A crop spraying drone carries 10 litres of liquid between its legs. Design the tank, for 2,000 a year with cheap tooling. Datum: ground level under the machine's centre, nose toward -y.

- Hangs from four M6 screws at (±173, ±70), on seats at height 262. The slanting legs' inner faces are 207 mm from the middle at height 225 and 192 at 262.
- A battery plate rests at height 324, on M4 screws at (±76, 0) and (±76, 110). Its packs weigh 4 kg.
- A pump hangs at height 186, on M4 screws at (±36, -5) and (±36, 40).
- Filler neck: 96 mm pilot, 112 mm weld flange, at y = -252, height 305.
- Outlet neck: 28 mm pilot, 50 mm weld flange, at y = -150, height 156.
- The outlet should stay covered down to half a litre at 10 degrees nose-up.
- Farm chemicals and sun.

A large closed hollow at this volume, with little money for tools, suits rotation moulding. HDPE resists the chemicals and can be welded to the necks. The wall is 3 mm, and the main edges are rounded by 5 to 12 mm so that the powder builds up evenly.

The faceted main body holds about 12.5 litres, so a 10 litre fill leaves air. A shallower nose brings the filler forward. A funnel-shaped sump drops 30 mm below the floor round the outlet. At a steady 10 degrees nose-up the flat floor behind the sump slopes to the tail and traps liquid, so the sump's rear edge on the floor reaches back to y = -18, still clear of the pump's screws. That leaves about 0.45 litres when the outlet runs dry. With the edge 11 mm further forward, the floor would trap about 0.52 litres and the outlet would run dry with about 0.54 left, 0.04 too many.

Four lugs grow from the sides to the hanging screws. Liquid, packs, tank and pump come to about 16 kg, or 40 N a screw on average. All screws go into brass inserts in blind pockets, so none pierces the wall. Four pads, 4 mm high, lift the battery plate off the top.

The two neck openings are cut with hole saws after moulding. There are no baffles, so the liquid can slosh.

The model, in FreeCAD:

```python
"""Tank."""

import math
import FreeCAD as App
import Part
from FreeCAD import Vector

LEG_Y = 70
TANK_BOLT_X = 173
TANK_WALL, TANK_ROUND = 3, 12
TANK_TOP, TANK_BELT, TANK_BOTTOM, LUG_TOP, NOSE_BELT = 320, 225, 186, 262, 278
TANK_FACETS = (-90, -70, -14, 0, 31, 90)  # the way each faces
TANK_ROWS = {TANK_TOP - TANK_ROUND: (156, 168, 143, 124, 138, 136),
             290: (182, 190, 160, 141, 156, 150),
             TANK_BELT: (222, 240, 173, 159, 176, 166),
             TANK_BOTTOM + TANK_ROUND: (172, 174, 100, 84, 100, 96)}
NOSE_FACETS = (-90, -65, -42, -20, 0, 90)
NOSE_ROWS = {297: (307, 283, 224, 141, 88, -130), NOSE_BELT: (310, 287, 230, 153, 102, -124), TANK_BELT: (232, 241, 232, 182, 132, -116), 204: (186, 190, 168, 124, 80, -114)}
NOSE_ROUND = 8
NOSE_TOP = max(NOSE_ROWS) + NOSE_ROUND
SUMP_BOTTOM, SUMP_FACETS = 156, (-90, -45, 0, 45, 90)  # a funnel round the outlet, which stays covered down to 0.45 L at 10 degrees nose-up
SUMP_ROWS = {215: (44, 70, 84, 156, 190), SUMP_BOTTOM + TANK_ROUND: (26, 26, 26, 26, 26)}
LUG_X, LUG_ROUND, LUG_PROFILE = 158, 5, [(28, LUG_TOP), (32, TANK_BELT), (4, 207)]
HANGER_PILOT = 8.2
HANGER_LONG = 12
MELT_HOLE = 4.92  # for the M4 heat-set inserts of pump and battery plate
NECK_Y = -252
OUTLET_Y = -150
NECK_HOLE = 96
OUTLET_HOLE = 28
PAD_HIGH, PLATE_SCREWS = 4, [(x, y) for x in (-76, 76) for y in (0, 110)]
PUMP_SCREWS = [(x, y) for x in (-36, 36) for y in (-5, 40)]
PLATE_Z = TANK_TOP + PAD_HIGH
UP, DOWN = Vector(0, 0, 1), Vector(0, 0, -1)


def tan(angle):
    return math.tan(math.radians(angle))


def polar(radius, angle):
    return radius * math.cos(math.radians(angle)), radius * math.sin(math.radians(angle))


def fourfold(x, y):
    return [(x, y), (-x, y), (-x, -y), (x, -y)]


def convex_polyhedron(corners):
    """The convex hull of the corners, as a solid."""
    sides = {}
    for i, a in enumerate(corners):
        for j, b in enumerate(corners[:i]):
            for c in corners[:j]:
                normal = (b - a).cross(c - a).normalize()
                heights = [(p - a).dot(normal) for p in corners]
                if max(heights) < 1e-6 or min(heights) > -1e-6:
                    sides[tuple(k for k, h in enumerate(heights) if abs(h) < 1e-6)] = normal
    faces = []
    for indices, normal in sides.items():
        points = [corners[k] for k in indices]
        centre = sum(points, Vector()) * (1 / len(points))
        u = (points[0] - centre).normalize()
        v = normal.cross(u)
        points.sort(key=lambda p: math.atan2((p - centre).dot(v), (p - centre).dot(u)))
        faces.append(Part.Face(Part.makePolygon(points + points[:1])))
    return Part.makeSolid(Part.makeShell(faces))


def pillow(facets, rows, radius):
    """The faceted body through the rows, grown by the radius, which rounds its edges."""
    corners = []
    for z, row in rows.items():
        sides = list(zip(facets, row))
        sides += [(180 - angle, d) for angle, d in reversed(sides[1:-1])]
        for (a, p), (b, q) in zip(sides, sides[1:] + sides[:1]):
            (ca, sa), (cb, sb) = polar(1, a), polar(1, b)
            corners.append(Vector((p * sb - q * sa) / (ca * sb - cb * sa), (q * ca - p * cb) / (ca * sb - cb * sa), z))
    return Part.makeSolid(convex_polyhedron(corners).makeOffsetShape(radius, 1e-4))


def lug_form(inset):
    """One of the lugs that the leg clamps are screwed to, about the z axis."""
    low = LUG_PROFILE[-1][1]
    points = [Vector(x, 0, z) for x, z in [(0, LUG_TOP)] + LUG_PROFILE + [(0, low)]]
    sides = [(b - a).normalize() for a, b in zip(points, points[1:])]
    normals = [Vector(-side.z, 0, side.x) for side in sides]

    def inside(i, depth):
        """The point that lies this deep under both sides of a corner."""
        m, n = normals[i - 1], normals[i]
        return points[i] - (m + n) * (depth / (1 + m.dot(n)))

    radius = LUG_ROUND - inset
    edges = []
    last = Vector(0, 0, LUG_TOP - inset)
    for i in (1, 2):
        centre = inside(i, LUG_ROUND)
        m, n = normals[i - 1], normals[i]
        start, end = centre + m * radius, centre + n * radius
        middle = centre + (m + n).normalize() * radius
        edges += [Part.LineSegment(last, start).toShape(), Part.Arc(start, middle, end).toShape()]
        last = end
    for point in (inside(3, inset), Vector(0, 0, low + inset), Vector(0, 0, LUG_TOP - inset)):
        edges.append(Part.LineSegment(last, point).toShape())
        last = point
    return Part.makeSolid(Part.Face(Part.Wire(edges)).revolve(Vector(), UP, 360))


TANK_BOLTS = fourfold(TANK_BOLT_X, LEG_Y)


def tank_form(inset=0.0):
    """The tank's outside, still closed; with an inset, the room inside."""
    lug = lug_form(inset)
    form = pillow(TANK_FACETS, TANK_ROWS, TANK_ROUND - inset)
    form = form.fuse(pillow(NOSE_FACETS, NOSE_ROWS, NOSE_ROUND - inset))
    form = form.fuse(pillow(SUMP_FACETS, SUMP_ROWS, TANK_ROUND - inset).translated(Vector(0, OUTLET_Y, 0)))
    form = form.fuse([lug.rotated(Vector(), UP, 180 * (x > 0)).translated(Vector(x, y, 0)) for x, y in fourfold(LUG_X, LEG_Y)])
    slope = inset * tan(22.5)  # how far a 45 degree corner moves along the wall
    # pads under the battery plate
    form = form.fuse([Part.makeCone(21 - slope, 13 - slope, PAD_HIGH + 4, Vector(x, y, TANK_TOP - 4 - inset)) for x, y in PLATE_SCREWS])
    form = form.removeSplitter()
    # blind pockets for the brass inserts
    pockets = []
    for places, d, mouth, deep, way in ((PLATE_SCREWS, MELT_HOLE, PLATE_Z, 10, DOWN), (TANK_BOLTS, HANGER_PILOT, LUG_TOP, HANGER_LONG + 1.5, DOWN), (PUMP_SCREWS, MELT_HOLE, TANK_BOTTOM, 10, UP)):
        straight = deep - 0.3 + slope
        for x, y in places:
            start = Vector(x, y, mouth)
            pockets.append(Part.makeCylinder(d / 2 + inset, straight, start, way))
            pockets.append(Part.makeCone(d / 2 + inset, d / 2 - 0.3 + slope, deep + inset - straight, start + way * straight, way))
    return form.cut(pockets)


tank = tank_form().cut(tank_form(TANK_WALL))
tank = tank.cut(Part.makeCylinder(NECK_HOLE / 2, TANK_WALL, Vector(0, NECK_Y, NOSE_TOP - TANK_WALL)))
tank = tank.cut(Part.makeCylinder(OUTLET_HOLE / 2, TANK_WALL, Vector(0, OUTLET_Y, SUMP_BOTTOM)))

result = tank
Part.show(result)
```
